An air conditioner is bolted to the outside of a control cabinet, whose wall is 1.5 mm sheet and bows easily. Two upright soft strips seal its sides. This part is the cross-piece between them, used at the top, at the bottom, and between the two air openings. The outer joint must keep the cabinet at IP54 in dusty room air.

From the middle of the cross-piece, along its bolt line:
- The side strips' facing edges are at ±190 mm, and the joints there must be tight.
- M8 bolts pass at ±85 mm. Each has a steel spacer of 20 mm diameter, which must stay in place while the unit is being hung. The rivet nut's head under it is 16 mm across.
- The spacers hold unit and wall 6.5 mm apart at the bolts. Between bolts the gap may grow by 1 mm.
- Keep within 21 mm of the bolt line on either side.

We fit three per unit, 6,000 a year.

What matters here is a seal that still presses where the wall bows, without pushing so hard that it causes the bow. I use soft closed-cell EPDM foam, 10 mm thick. At the bolts it is squeezed to 6.5 mm, or 35%; where the gap grows to 7.5 mm, 25% remains. At 35 kPa a bar pushes back with only 0.035 × 14,000 mm² = 490 N.

The bar is 382 mm long for a space of 380, so each end presses 1 mm into its side strip and closes the butt joint. Its width of 38 mm leaves 10 mm of foam on either side of the bolt holes and stays inside the limit.

The two holes are 18 mm. They clear the 16 mm nut heads, yet grip the 20 mm spacers, so these can't drop out during mounting.

A steel-rule die cuts outline and holes in one stroke. Adhesive on one face holds the bar to the unit.

The model, in build123d:

```python
"""Gasket bar. Its ends press into the side strips."""

from build123d import *

MOUNT_X = 209
MOUNT_BAR_X = 85
GASKET_T = 10
GASKET_W = 38
GASKET_HOLE = 18
GASKET_BUTT = 1
CUT = Mode.SUBTRACT


def circles(plane, points, d):
    with BuildSketch(plane) as sketch:
        with Locations(*points):
            Circle(d / 2)
    return sketch.sketch


def oblongs(plane, points, w, h, r=0):
    with BuildSketch(plane) as sketch:
        with Locations(*points):
            RectangleRounded(w, h, r) if r else Rectangle(w, h)
    return sketch.sketch


def both_sides(x, zs):
    return [(s * x, z) for s in (-1, 1) for z in zs]


def make_pad(w, h, t, r=0):
    """A plain piece cut from film, mesh or foam."""
    with BuildPart() as pad:
        extrude(oblongs(Plane.XY, [(0, 0)], w, h, r), t)
    return pad.part


with BuildPart() as bar:
    add(make_pad(2 * (MOUNT_X + GASKET_BUTT) - GASKET_W, GASKET_W, GASKET_T))
    extrude(circles(Plane.XY, both_sides(MOUNT_BAR_X, [0]), GASKET_HOLE), GASKET_T, mode=CUT)

result = bar.part
```
